Five conductors side by side, at 13 pitch, take the mains cables through the rear panel of a power supply. Design that conductor; we need 20,000 a year.

z = 0 is the panel's outer face, with plus outward. A site cable with an M5 ring lug, up to 10 wide, is screwed to the outer end at z 10. The screw is 10 long and also passes a 1.2 washer. Inside, a second M5 lug, 10 wide, lies on its upper side with its centre at z −14.

An insulating body is moulded round the conductor. It encloses the conductor from z −8 to 8, and further out it leaves the lugs' faces bare. The conductor may reach inward to z −22.

It carries up to 54 A. The site cable may pull it outward with 90 N, and tightening the screws must not turn it. Air is dry, up to 40 °C.

A lug on the end and another on a side face call for a solid bar with flat faces. Square 10 × 10 stock gives both lugs a flat seat, leaves 3 between neighbours at 13 pitch, and can't turn in the plastic. The bar is C360 brass, which drills and taps easily, and it is nickel plated against tarnish.

It is 30 long, from z 10 to −20. The outer end is tapped M5, 10 deep. The inner M5 thread goes right through at z −14, which keeps its lug 1 clear of the moulded body. That hole leaves the smallest section, about 49 mm², and 54 A / 49 mm² = 1.1 A/mm².

A smooth bar could slide out under the cable's pull. Two drill spots, 4 across and 1.5 deep, lie in opposite faces at z −4.5, inside the moulding. The plastic fills them, and 90 N shears 2 × 12.6 = 25 mm² of it at 3.6 MPa.

CAD program (FreeCAD, mm):

```python
"""Terminal bar. Takes an M5 cable lug on its end, and another on its side within the case."""

import math
import FreeCAD as App
import Part
from FreeCAD import Vector

TERMINAL_SEAT = 10
BAR_W, BAR_R, BAR_L, BAR_TAP, BAR_HOLE = 10, 1, 30, 10, 14  # the thread in its end, and its screw behind the panel
BAR_KEY_D, BAR_KEY_DEPTH, BAR_KEY_Z = 4, 1.5, -4.5  # drill spots that the plastic keys into


def keyed_bar():
    """Round-edged square bar with a drill spot in two faces."""
    point = BAR_KEY_D / 2 / math.tan(math.radians(59))
    bar = Part.makeBox(BAR_W, BAR_W, BAR_L, Vector(-BAR_W / 2, -BAR_W / 2, TERMINAL_SEAT - BAR_L))
    bar = bar.makeFillet(BAR_R, [e for e in bar.Edges if abs(e.Length - BAR_L) < 1e-6])
    for way in (-1, 1):
        out = Vector(0, way, 0)
        tip = Vector(0, way * (BAR_W / 2 - BAR_KEY_DEPTH), BAR_KEY_Z)
        bar = bar.cut(Part.makeCylinder(BAR_KEY_D / 2, BAR_KEY_DEPTH, tip + out * point, out))
        bar = bar.cut(Part.makeCone(0, BAR_KEY_D / 2, point, tip, out))
    return bar


bar = keyed_bar()
bar = bar.cut(Part.makeCylinder(5 / 2, BAR_TAP, Vector(0, 0, TERMINAL_SEAT - BAR_TAP)))
bar = bar.cut(Part.makeCylinder(5 / 2, 2 * BAR_W, Vector(0, -BAR_W, -BAR_HOLE), Vector(0, 1, 0)))

result = bar
Part.show(result)
```
